- The on/off key in the side wall of a robot's controller. It must be red and easy to find by touch.
- Datum: the wall's inner face, at the centre of an opening 8.3 wide × 4.3 high, corner radius 1.15, in mm.
- The wall is 1.5 thick.
- A side-push switch faces the opening. Its plunger, 2 × 1.2, ends 1.05 inside the datum, 0.25 below centre, and moves 0.25.
- A circuit board's underside lies 1.4 above centre. Its edge is notched back to 1.05 inside the datum.
- Another board lies 4.1 below centre.
- Fitted from inside, and held by its neighbours alone. The switch must be free when nobody presses.
- 5,000 a year.

The circuit board decides this key's shape. The cap is 8 × 4 mm, so its top stands 2 mm above centre, higher than the board's underside. A flange all round would strike the board's edge when the key is pressed. I therefore shift the flange down: it ends 1.1 mm above centre, 0.3 mm under the board, and stands out 0.7 mm below and at both ends, which is enough to trap the key.

The flange is 0.9 mm thick and its flat back bears on the plunger. That leaves 0.15 mm of lash to the wall, so the switch stays free. The cap stands 0.4 mm proud and is still 0.15 mm proud when pressed.

It is injection moulded in polycarbonate, coloured red right through, so wear doesn't show. ABS would carry the load too; polycarbonate gives the narrow flange more toughness. The mould parts on top of the flange.

CAD program (CadQuery, mm):

```python
"""Power key. The top of its flange lies at z = 0."""

import cadquery as cq

DRAFT = 0.5
SHELL_WALL = 1.5
KEY_R = 1
KEY_LASH = 0.15  # between a flange and the shell, so that no key holds its switch down
KEY_FLANGE = 0.7
POWER_FLANGE_T = 0.9
POWER_KEY = (8, 4)
POWER_KEY_PROUD = 0.4

key = (
    cq.Workplane("XY")
    .placeSketch(cq.Sketch().rect(*POWER_KEY).vertices().fillet(KEY_R))
    .extrude(KEY_LASH + SHELL_WALL + POWER_KEY_PROUD, taper=DRAFT)
    .faces(">Z")
    .edges()
    .fillet(0.3)
)

# the flange stays below the board's edge
flange = (
    cq.Workplane("XY", origin=(0, -0.8, -POWER_FLANGE_T))
    .box(
        POWER_KEY[0] + 2 * KEY_FLANGE,
        POWER_KEY[1] - 0.2,
        POWER_FLANGE_T,
        centered=(True, True, False),
    )
    .edges("|Z")
    .fillet(0.5)
)

result = key.union(flange)
```
